- One gear piece, used at two places in each of a toy's two small gearboxes: 400,000 a year.
- It turns freely on a fixed 2 mm steel pin, at up to 2,550 rpm, greased once for life.
- Datum: the underside of its driven wheel, z up.
- Driven by a pinion of module 0.5, 20 degrees, profile shift +0.3: 10 teeth at 12.5 mm, z -0.4 to 3.6, in the first place; 12 teeth at 13 mm, z -0.7 to 3.8, in the second.
- Drives a 40-tooth wheel, module 0.5, shift -0.3, at 13 mm, z -3.8 to -1.3.
- Fixed bosses on the pin face it at z 2.7 and z -4.7.
- Worst load: 5.6 N at the teeth it drives with, when the wheel is held.

The centre distances settle the teeth. At module 0.5, 12.5 mm makes 50 teeth in all and 13 mm makes 52, so the driven wheel has 40 in both places and the driving pinion has 12. One mould serves both.

Twelve teeth at 20 degrees would be undercut; a shift of (17 - 12) / 17 = 0.29 avoids it, so the pinion gets +0.3 and the wheel -0.3 to keep the centres. Each tooth is 0.035 mm thin for backlash.

Moulded acetal runs on steel with little grease. The 5.6 N load over 2.5 mm of face gives about 15 MPa at the tooth root, well under its yield near 65. The wheel is 2.5 mm thick and the pinion 4.5 long, which leaves 0.2 mm to each boss. The bore is 2.12 mm. A ring groove 0.9 mm deep thins the web to 1.6, near the 1.4 mm rim, so the wheel shrinks evenly and stays round.

CAD program (build123d, mm):

```python
"""Fine gear."""

import math
from build123d import *

DRAFT = 1.0
SEAT_DRAFT = 0.6
FINE = 0.5
PRESSURE_ANGLE = 20
SHIFT = 0.3
BACKLASH = 0.14
WHEEL_TEETH = 40
PINION_TEETH = 12
WHEEL_T = 2.5
PINION_L = 4.5
PIN_D = 2
PIN_PLAY = 0.12
CUT = Mode.SUBTRACT
ON_FLOOR = (Align.CENTER, Align.CENTER, Align.MIN)


def slope(angle):
    return math.tan(math.radians(angle))


def polar(r, angle, centre=(0, 0)):
    return centre[0] + r * math.cos(math.radians(angle)), centre[1] + r * math.sin(math.radians(angle))


def inset(points, by):
    """The polygon with every side moved inward."""
    corners = [Vector(p) for p in points]
    turn = math.copysign(1, sum(a.cross(b).Z for a, b in zip(corners, corners[1:] + corners[:1])))
    inward = [Vector(0, 0, turn).cross(b - a).normalized() for a, b in zip(corners, corners[1:] + corners[:1])]
    moved = [c + (m + n) * (by / (1 + m.dot(n))) for c, m, n in zip(corners, inward[-1:] + inward, inward)]
    return [(p.X, p.Y) for p in (moved if turn > 0 else moved[::-1])]


def outline(points, radius=0, by=0):
    with BuildSketch() as sketch:
        Polygon(*inset(points, by), align=None)
        if radius:
            fillet(sketch.vertices(), radius)
    return sketch.sketch


def prism(sketch, z0, z1, draft=DRAFT, mode=Mode.ADD):
    """Extrudes the sketch from z0, where it has its size, to z1; it narrows by the draft, or widens if that is negative."""
    way = Vector(0, 0, z1 - z0)
    solid = Solid.extrude(sketch.face().moved(Pos(0, 0, z0)), way)
    if draft:
        sides = [f for f in solid.faces() if abs(f.normal_at().Z) < 0.5]
        solid = solid.draft(sides, Plane((0, 0, z0), z_dir=way), draft)
    add(solid, mode=mode)


def post(d, z0, z1, draft=DRAFT, mode=Mode.ADD):
    """A round boss or hole, d across at z0, that narrows by the draft toward z1."""
    height = abs(z1 - z0)
    radii = [d / 2, d / 2 - height * slope(draft)][:: 1 if z1 > z0 else -1]
    with Locations((0, 0, min(z0, z1))):
        if draft:
            Cone(*radii, height, align=ON_FLOOR, mode=mode)
        else:
            Cylinder(d / 2, height, align=ON_FLOOR, mode=mode)


def pilot(d, z0, z1, draft=SEAT_DRAFT):
    """A cored hole, d across halfway down, with a lead-in at z0."""
    mouth = d + abs(z1 - z0) * slope(draft)
    post(mouth, z0, z1, draft, CUT)
    post(mouth + 0.6, z0, z0 + math.copysign(0.4, z1 - z0), 45, CUT)


def spun(points, angle=360, mode=Mode.ADD):
    """Revolves a section of (r, z) about z; a sector lies evenly about +x."""
    section = outline(points).face().moved(Rot(0, 0, -angle / 2 * (angle < 360)) * Plane.XZ.location)
    add(Solid.revolve(section, angle, Axis.Z), mode=mode)


def teeth(count, module, shift):
    """An involute outline with a tooth on +x."""
    pitch, angle = module * count / 2, math.radians(PRESSURE_ANGLE)
    base, tip, root = pitch * math.cos(angle), pitch + module * (1 + shift), pitch - module * (1.25 - shift)
    involute = lambda a: math.tan(a) - a
    half = lambda r: math.degrees((math.pi / 2 + 2 * shift * math.tan(angle) - BACKLASH / 2) / count + involute(angle) - involute(math.acos(min(base / r, 1))))
    start = max(base, root)
    radii, step, edges = (start, (start + tip) / 2, tip), 360 / count, []
    for k in range(count):
        rise, fall = ([polar(r, k * step + way * half(r)) for r in radii] for way in (-1, 1))
        foot, next_foot = polar(root, k * step + half(start)), polar(root, (k + 1) * step - half(start))
        edges += [Edge.make_three_point_arc(*rise), Edge.make_line(rise[2], fall[2]), Edge.make_three_point_arc(*fall[::-1]), Edge.make_line(foot, next_foot)]
        if base > root:
            edges += [Edge.make_line(fall[0], foot), Edge.make_line(next_foot, polar(start, (k + 1) * step - half(start)))]
    return Face(Wire(edges))


count = PINION_TEETH
module = FINE
length = PINION_L

with BuildPart() as gear:
    prism(teeth(WHEEL_TEETH, FINE, -SHIFT), 0, WHEEL_T, 0)
    prism(teeth(count, module, SHIFT), 0, -length, 0)
    spun([(4, WHEEL_T), (4.3, WHEEL_T - 0.9), (7.5, WHEEL_T - 0.9), (7.8, WHEEL_T)], mode=CUT)
    pilot(PIN_D + PIN_PLAY, -length, WHEEL_T, 0)

result = gear.part
```
